- The butterfly's visible body, which also shuts two wing hinges so that the pins cannot escape. It goes on last.
- Datum: midway between the hinge pins; heights from their centres, "front" toward the head.
- Pins: 2.4 mm across, 2.4 mm to each side, sloping 5° down rearward. The wings' lugs reach 10.6 mm forward and 4.2 mm back; on a level wing their tops are 1.2 mm above the pins' centres.
- Rod's head: a gap 3.7 mm wide between two hooks, up to 2.5 mm high, which run from 1.2 mm behind the datum to 7.6 mm in front. Between the pins is a socket 2.2 mm wide, from 1.1 to 4.1 mm in front and 5.6 mm deep. Behind it stands a latch 1.2 mm wide, its face 0.3 mm behind the datum. Its barb is 0.5 mm proud and catches 2.8 mm down. Between socket and latch is an open slot, 1.4 mm wide and 4.25 mm deep.
- Wings beat from 24° below level to 46° above and must be free. Lifted by a finger, they must stop before upright.
- Stop load: 65 N mm on one wing.
- Fitted by hand; 200 a year.

The hooks leave a 3.7 mm gap, so the thorax is 3.5 mm wide and drops between them. Below it a keel narrows to 2 mm beside the pins and leaves each 0.2 mm of play: enough to turn, too little to slip out.

The keel's shoulder stands 2.2 mm above the pins and stops a lifted wing at 75°. The lever there is about 2 mm, so 65 N mm becomes some 33 N on the shoulder. That is the hardest-worked spot, and I want it tested.

Nothing on this piece has to bend; the rod's latch does that. So I can print it in black PLA with its top on the bed, and peg and keel pointing up. The peg is 2 by 2.8 mm, with three crush pads to take up the socket's play and a notched lip behind for the latch.

The rest is looks: a plate 1.6 mm thick, a tapering abdomen, and feelers one bead wide, 0.6 mm, lying flush with the top. They are fragile.

CAD program (OpenSCAD, mm):

```openscad
// Body. Head, thorax and abdomen, with the feelers. The keel fills the gap between the hooks, and so shuts the wing pins in. Z = 0 is the plate's underside, 1.8 mm above the brief's datum; the front is toward -Y.

$fn = 96;
eps = 0.01;

CLOSE = 0.2;  // pivots whose play shows at the wings
SNUG = 0.1;
PRESS = 0.04;  // interference, on the crush pads only; the rod's latch backs up the press fit
// every socket has play, and small pads that crush take it up
PAD_SIDE = 0.4;
PAD_HIGH = 0.3;
PAD_RAMP = 1.3;
EDGE = 0.3;
PAD_IN = 2;  // from the ends of a fit to its pads
HINGE_X = 2.4;
HINGE_TILT = 5;  // the wing roots slope down toward the tail
ROD_BACK = -1.2;  // back of the rod's head, from the brief's datum; forward is plus here
HEAD_FRONT = 7.6;
WING_PIN_R = 1.2;
SEAT_R = WING_PIN_R + CLOSE;
// a tongue in the head's back holds the body
LATCH_WIDE = 1.2;
LATCH_THICK = 0.9;
LATCH_BARB = 0.5;
LATCH_CATCH = 2.8;
LATCH_FACE = ROD_BACK + LATCH_THICK;
BODY_SEAT = 1.8;
BODY_THICK = 1.6;
THORAX_HALF = 1.75;
FACE_R = 2;
FACE_Y = -11.3;
WAIST_Y = 4.6;
TAIL_Y = 31.5;
ABDOMEN = [[3.3, 8], [3.4, 12], [2.5, 20], [1.5, 27], [0.6, 31]];
FEELER_FORK = -18;
FEELER = [[3.2, -25.5], [8, -33]];
FEELER_SIDE = 0.6;  // one wide bead
KEEL_HALF = HINGE_X - SEAT_R;
// from the wing pins; a lifted wing stops on the keel's shoulder
KEEL_DEEP = 1.1;
KEEL_KNEE = 0.8;
STOP_HIGH = 2.2;
PEG_BACK = 1.1;
PEG_FRONT = 3.9;
PEG_END = 5.6;
LIP_END = 4;
LUG_WIDE = 2.6;
LUG_PLAY = 0.4;
LUG_FRONT = -HEAD_FRONT - LUG_PLAY - LUG_WIDE;
LUG_BACK = -ROD_BACK + LUG_PLAY + LUG_WIDE;

lip = LATCH_FACE + SNUG;
notch = LATCH_FACE + LATCH_BARB + SNUG;
pad_z = PAD_IN - BODY_SEAT - PEG_END;

// Smooth curve down the abdomen: a cubic spline, spaced by chord length
STEPS = 24;
knots = concat([[THORAX_HALF, WAIST_Y]], ABDOMEN);
last = len(knots) - 1;
span = [for (i = [0 : last - 1]) norm(knots[i + 1] - knots[i])];
chord = [for (i = [0 : last - 1]) (knots[i + 1] - knots[i]) / span[i]];
whole = span * [for (s = span) 1];
tail_dir = [-1, 3];

function length1(v) = abs(v.x) + abs(v.y);

// Speed at a distance t along the chords, on the parabola through the first three knots
bend = (chord[1] - chord[0]) / (span[0] + span[1]);
function end_speed(t) = length1(chord[0] + bend * (2 * t - span[0]));

// Relaxes the inner slopes until the curvature runs on through each knot
function relax(m, n) = n == 0 ? m : relax([
    for (i = [0 : last])
        i == 0 || i == last ? m[i] :
        (3 * (span[i] * chord[i - 1] + span[i - 1] * chord[i])
            - span[i] * m[i - 1] - span[i - 1] * m[i + 1])
            / (2 * (span[i - 1] + span[i]))
], n - 1);

slopes = relax(concat(
    [[0, 1] * end_speed(0)],
    [for (i = [1 : last - 1]) chord[i]],
    [tail_dir / length1(tail_dir) * end_speed(whole)]
), 50);

function spline_point(i, u) =
    (1 + 2 * u) * pow(1 - u, 2) * knots[i]
    + u * pow(1 - u, 2) * span[i] * slopes[i]
    + u * u * (3 - 2 * u) * knots[i + 1]
    - u * u * (1 - u) * span[i] * slopes[i + 1];

// Arc that runs on from the spline to the tail's tip
tail_normal = [-tail_dir.y, tail_dir.x] / norm(tail_dir);
tail_chord = [0, TAIL_Y] - knots[last];
tail_r = (tail_chord * tail_chord) / (2 * (tail_chord * tail_normal));
tail_centre = knots[last] + tail_r * tail_normal;
tail_from = atan2(knots[last].y - tail_centre.y, knots[last].x - tail_centre.x);
tail_to = atan2(TAIL_Y - tail_centre.y, -tail_centre.x);

module outline() {
    side = concat(
        [[THORAX_HALF, FACE_Y]],
        [for (i = [0 : last - 1], k = [0 : STEPS - 1]) spline_point(i, k / STEPS)],
        [for (k = [0 : STEPS - 1])
            let (a = tail_from + (tail_to - tail_from) * k / STEPS)
            tail_centre + tail_r * [cos(a), sin(a)]]
    );
    polygon(concat(
        side,
        [[0, TAIL_Y]],
        [for (i = [len(side) - 1 : -1 : 0]) [-side[i].x, side[i].y]]
    ));
    translate([0, FACE_Y]) circle(FACE_R);
}

module along_pins() {
    translate([0, 0, -BODY_SEAT])
        rotate([90 - HINGE_TILT, 0, 0])
            children();
}

module feeler() {
    start = [0, FEELER_FORK];
    b = FEELER[0] - start;
    c = FEELER[1] - start;
    to_centre = [c.y * (b * b) - b.y * (c * c), b.x * (c * c) - c.x * (b * b)]
        / (2 * (b.x * c.y - b.y * c.x));
    centre = start + to_centre;
    r = norm(to_centre);
    from = atan2(-to_centre.y, -to_centre.x);
    to = atan2(FEELER[1].y - centre.y, FEELER[1].x - centre.x);
    angles = [for (k = [0 : STEPS]) from + (to - from) * k / STEPS];
    polygon(concat(
        [for (a = angles) centre + (r + FEELER_SIDE / 2) * [cos(a), sin(a)]],
        [for (k = [STEPS : -1 : 0])
            centre + (r - FEELER_SIDE / 2) * [cos(angles[k]), sin(angles[k])]]
    ));
    for (p = [start, FEELER[1]])
        translate(p) circle(d = FEELER_SIDE);
}

// A pad on a face that looks toward +X. Its ramp points down, toward the mate as that comes in, and its crest stands into the mate's face at x = 0.
module crush_pad() {
    half = PAD_SIDE / 2;
    root = PRESS - PAD_HIGH;
    rotate([90, 0, 0])
        linear_extrude(PAD_SIDE, center = true)
            polygon([
                [root, half + PAD_HIGH],
                [root, -half - PAD_RAMP],
                [PRESS, -half],
                [PRESS, half]
            ]);
}

module peg() {
    deep = PEG_FRONT - PEG_BACK;
    high = PEG_END - KEEL_DEEP / 2;
    translate([-KEEL_HALF, -PEG_FRONT, -BODY_SEAT - PEG_END])
        hull() {
            translate([0, 0, EDGE])
                cube([2 * KEEL_HALF, deep, high - EDGE]);
            translate([EDGE, EDGE, 0])
                cube([2 * (KEEL_HALF - EDGE), deep - 2 * EDGE, high]);
        }
}

union() {
    difference() {
        union() {
            linear_extrude(BODY_THICK) outline();
            // Keel, and room for the wings' lugs beside it
            along_pins()
                translate([-THORAX_HALF, -KEEL_DEEP, -LUG_BACK])
                    cube([2 * THORAX_HALF, KEEL_DEEP + STOP_HIGH, LUG_BACK - LUG_FRONT]);
        }
        along_pins()
            translate([0, 0, -LUG_BACK - eps])
                linear_extrude(LUG_BACK - LUG_FRONT + LUG_PLAY + eps)
                    for (side = [0, 1])
                        mirror([side, 0])
                            polygon([
                                [KEEL_HALF, -SEAT_R],
                                [HINGE_X, -SEAT_R],
                                [HINGE_X, 2 * STOP_HIGH - KEEL_KNEE],
                                [THORAX_HALF, STOP_HIGH],
                                [KEEL_HALF, KEEL_KNEE]
                            ]);
    }

    // Feelers
    translate([0, 0, BODY_THICK - FEELER_SIDE])
        linear_extrude(FEELER_SIDE) {
            for (side = [0, 1])
                mirror([side, 0]) feeler();
            hull()
                for (y = [FACE_Y, FEELER_FORK])
                    translate([0, y]) circle(d = FEELER_SIDE + SNUG);
        }

    // The peg is pressed into the rod's head, and the rod's latch clicks over the lip behind it.
    peg();
    for (side = [-1, 1])
        translate([side * (KEEL_HALF + SNUG), -(PEG_BACK + PEG_FRONT) / 2, pad_z])
            rotate([0, 0, side > 0 ? 0 : 180])
                crush_pad();
    translate([0, -PEG_FRONT - 2 * SNUG, pad_z])
        rotate([0, 0, -90])
            crush_pad();
    translate([0, 0, -BODY_SEAT])
        rotate([90, 0, 90])
            linear_extrude(LATCH_WIDE, center = true)
                polygon([
                    [-PEG_BACK - eps, 0],
                    [-PEG_BACK - eps, -LIP_END],
                    [-notch, -LIP_END],
                    [-lip, LATCH_BARB - LIP_END],
                    [-lip, -LATCH_CATCH - CLOSE],
                    [-notch, -LATCH_CATCH - CLOSE],
                    [-notch, 0]
                ]);
}
```
